The stator of our servo motor is a ring of twelve equal teeth, each a stack 51.1 mm long. Design the sheet they are built from. All radii are from the motor axis.

- The ring is 89 mm outside and sits in a round housing. The rotor inside it is 50.0 mm across and needs about 0.6 mm of running gap.
- Each tooth carries 59 turns of 0.8 mm wire, wound before the ring is closed, and 0.59 mWb of flux alternating at up to 333 Hz.
- An end insulator locates on each stack by a 1.8 mm peg at radius 41.2.
- One tooth takes a 2 mm wide key in its outer face, with the key's inner side at radius 43.1.
- Neighbouring teeth must line up when they are closed together.

With 146 sheets to a tooth, we need about 14 million a year.

At 333 Hz, eddy losses decide the sheet, so it is 0.35 mm M270-35A with a bonding varnish between layers. The varnish insulates them and, once baked, holds each stack together for winding; the sheets have no interlocks or welds to do it. Fourteen million a year means a progressive die.

The stem is 7.2 mm wide: 0.59 mWb through 7.2 × 51.1 mm is 1.6 T, about as far as this steel goes before it saturates. It runs from radius 27.3 to 39.6, where the yoke has a flat inner face, so that the wire can lie in straight layers.

The tip widens to 11.6 mm to gather flux, which leaves a 1.7 mm mouth between teeth. The wire never has to pass through it, because each tooth is wound alone. The bore is 51.2 mm, for the 0.6 mm gap.

A round tongue on one joint face enters a groove in the next tooth with 0.05 mm of play and lines up the ring. The peg hole is 2 mm. Every sheet has the 2.05 mm keyway, so one die serves all twelve teeth.

The part in build123d (millimetres):

```python
"""Stator lamination."""

import functools
import math
from build123d import *

TEETH = 12
SHEET_T = 0.35
STATOR_D, STATOR_BORE = 89, 51.2
TOOTH_W, NECK_X, YOKE_X, TIP_W, TIP_SLOPE = 7.2, 27.3, 39.6, 11.6, 20
TONGUE_AT, TONGUE_R, PEG_AT, PEG_HOLE = 42.8, 0.7, 41.2, 2
STATOR_KEY = 2
STATOR_KEYWAY_W = 2.05
STATOR_KEY_AT = 43.1


def polar(r, angle):
    return r * math.cos(math.radians(angle)), r * math.sin(math.radians(angle))


def slope(angle):
    return math.tan(math.radians(angle))


def outline(corners, plane=Plane.XY):
    """A closed sketch through (u, v) corners; a third number rounds that corner."""
    anticlockwise = sum(a[0] * b[1] - b[0] * a[1] for a, b in zip(corners, [*corners[1:], corners[0]])) > 0
    with BuildSketch(mode=Mode.PRIVATE) as sketch:
        Polygon(*[c[:2] for c in (corners if anticlockwise else corners[::-1])], align=None)
        for u, v, radius in (c for c in corners if len(c) == 3):
            fillet(sketch.vertices().sort_by_distance((u, v, 0))[0], radius)
    return plane * sketch.face()


TIP_X = NECK_X - (TIP_W - TOOTH_W) / 2 * slope(TIP_SLOPE)


def tip_corners(side):
    return [(NECK_X, side * TOOTH_W / 2, 0.2), (TIP_X, side * TIP_W / 2), (STATOR_BORE / 2 - 3, side * TIP_W / 2)][::side]


@functools.cache
def stator_sheet_outline():
    half = 180 / TEETH
    joint = YOKE_X * slope(half)
    with BuildSketch(mode=Mode.PRIVATE) as sheet:
        add(outline([*tip_corners(-1), (YOKE_X, -TOOTH_W / 2, 0.2), (YOKE_X, -joint), polar(STATOR_D, -half), polar(STATOR_D, half),
                     (YOKE_X, joint), (YOKE_X, TOOTH_W / 2, 0.2), *tip_corners(1)]))
        Circle(STATOR_D / 2, mode=Mode.INTERSECT)
        Circle(STATOR_BORE / 2, mode=Mode.SUBTRACT)
        # tongue and groove to the neighbours, and the hole for the insulator's peg
        with Locations(polar(TONGUE_AT, half)):
            Circle(TONGUE_R)
        with Locations(polar(TONGUE_AT, -half)):
            Circle(TONGUE_R + 0.05, mode=Mode.SUBTRACT)
        with Locations((PEG_AT, 0)):
            Circle(PEG_HOLE / 2, mode=Mode.SUBTRACT)
        with Locations((STATOR_KEY_AT + STATOR_KEY, 0)):
            RectangleRounded(2 * STATOR_KEY, STATOR_KEYWAY_W, 0.1, mode=Mode.SUBTRACT)
    return sheet.sketch


with BuildPart() as sheet:
    extrude(stator_sheet_outline(), amount=SHEET_T)

result = sheet.part
```
